Air lines and cables pass through the middle of a swivel drive, and this part keeps them apart from the greased gears. At the front it is fixed in the aluminium output plate, in a 12 mm bore 11.6 mm deep that ends at a shoulder with a 10 mm opening. Measured rearward from that shoulder, a rubber lip seal for a 12 mm shaft lies between 48.8 and 55.8 mm, and the rear cover's outer face is at 56.1 mm, which nothing may pass. The 10 mm passage must stay clear throughout. The part turns with the plate, back and forth through 180 degrees at up to 150 rpm, and carries only the seal's friction. Build rate is 2,000 units a year, one in each.

A 10 mm passage inside a 12 mm seal leaves a wall of 1 mm, which is easily drawn as tube. Boring that from bar would waste most of the metal, so drawn 304 tube is faced and chamfered on the lathe.

The seal's lip needs a smooth, rust-free track, so the outside is ground to 11.97 mm. Ordinary 12 mm tube can come about 0.1 mm under size and would not clean up, so it must be ordered drawn to 12.05 to 12.15 mm outside, with a bore of no less than 10 mm. The ground diameter leaves 0.03 mm in the plate's bore for retaining compound. A press fit would squeeze the thin wall, and the bond has about π × 12 × 11.6 = 437 mm² to hold nothing more than seal friction.

The tube is 55.8 mm long and ends 0.3 mm inside the rear cover's outer face. The rear outside edge has a 0.5 mm chamfer, so the lip slides on without being cut. The rear inside edge is broken by 0.3 mm, because the cables and air lines rub on it as the tube turns, and a sharp edge would cut into them. This still leaves 0.985 − 0.5 − 0.3 = 0.185 mm of flat end face.

The model, in CadQuery:

```python
"""Hollow shaft. Z runs rearward along its axis; its front end, on the plate's shoulder, is at z = -5.6."""

import cadquery as cq

EDGE = 0.3  # broken edges and lead-ins
LEAD_IN = 0.5
BOND = 0.03  # play of a seat that is bonded with retaining compound
BORE_D, TUBE_OD, TUBE_FRONT, TUBE_BACK = 10, 12, -5.6, 50.2

body = (
    cq.Workplane("XY", origin=(0, 0, TUBE_FRONT))
    .circle((TUBE_OD - BOND) / 2)
    .extrude(TUBE_BACK - TUBE_FRONT)
    .edges("<Z")
    .chamfer(EDGE)
    .edges(">Z")
    .chamfer(LEAD_IN)
)

body = (
    body.faces(">Z")
    .workplane()
    .hole(BORE_D)
    .edges(cq.selectors.RadiusNthSelector(0))
    .chamfer(EDGE)  # cables and air lines rub on the rear edge
)

result = body
```
